This plate is the upper face of an excavator-mounted plate compactor. The boom adapter bolts to it, and the compactor's frame hangs below.

Positions are from the plate's middle, x across and y along the machine.
- Adapter patterns, all to be present: M16 bolts, eight on a 270 mm circle with one on the x axis; M16 bolts at x = ±45 and ±133, y = ±155; M20 bolts at x = 0 and ±80, y = ±170
- Two upright side plates, 20 mm thick and 450 mm long, are joined to the underside. Their inner faces are at x = ±182. Two sloping panels between them meet the underside at y = ±208.
- The boom pushes down with up to 40 kN.
- Outdoor use in mud and rain
- 300 a year

The plate has to spread 40 kN from any of three bolt patterns to two side plates 364 mm apart. I use 20 mm S355, laser cut, welded to the frame and painted.

As a hard case, let the whole push act on the centre line: 20 kN × 182 mm = 3,640 N m. The 155 mm opening and four holes leave 260 mm of the 495 mm section there, so the stress is 3,640,000 / (260 × 20² / 6) = 210 MPa, below the steel's yield.

At 467 × 495 mm the plate stands 31.5 mm outside the side plates and 22.5 mm past their ends, which leaves a ledge for the fillet welds. The M16 holes are 18 mm and the M20 holes 22 mm. They are drilled on the mill, so that the patterns agree with the adapters. Two 11 mm holes on a diagonal screw the plate down meanwhile.

The part in FreeCAD (millimetres):

```python
"""Top plate."""

import math

import FreeCAD as App
import Part
from FreeCAD import Vector

PLATE = 20
TOP_W = 467
TOP_L = 495
TOP_R = 10
TOP_OPENING = 155
TOP_CIRCLE, ROW_Y, ROW_XS, OUTER_ROW_Y, OUTER_PITCH, DOWEL_Y = 270, 155, (-133, -45, 45, 133), 170, 80, 120


def holes(diameter, points):
    return [Part.makeCylinder(diameter / 2, PLATE + 2, Vector(x, y, -1)) for x, y in points]


plate = Part.makeBox(TOP_W, TOP_L, PLATE, Vector(-TOP_W / 2, -TOP_L / 2, 0))
plate = plate.makeFillet(TOP_R, [e for e in plate.Edges if e.BoundBox.ZLength > PLATE / 2])

angles = [math.radians(i * 360 / 8) for i in range(8)]
cutters = holes(TOP_OPENING, [(0, 0)])
cutters += holes(18, [(TOP_CIRCLE / 2 * math.cos(a), TOP_CIRCLE / 2 * math.sin(a)) for a in angles])
cutters += holes(18, [(x, y) for y in (-ROW_Y, ROW_Y) for x in ROW_XS])
cutters += holes(22, [(n * OUTER_PITCH, y) for y in (-OUTER_ROW_Y, OUTER_ROW_Y) for n in (-1, 0, 1)])
cutters += holes(11, [(ROW_XS[-1], -DOWEL_Y), (ROW_XS[0], DOWEL_Y)])

result = plate.cut(cutters)
Part.show(result)
```
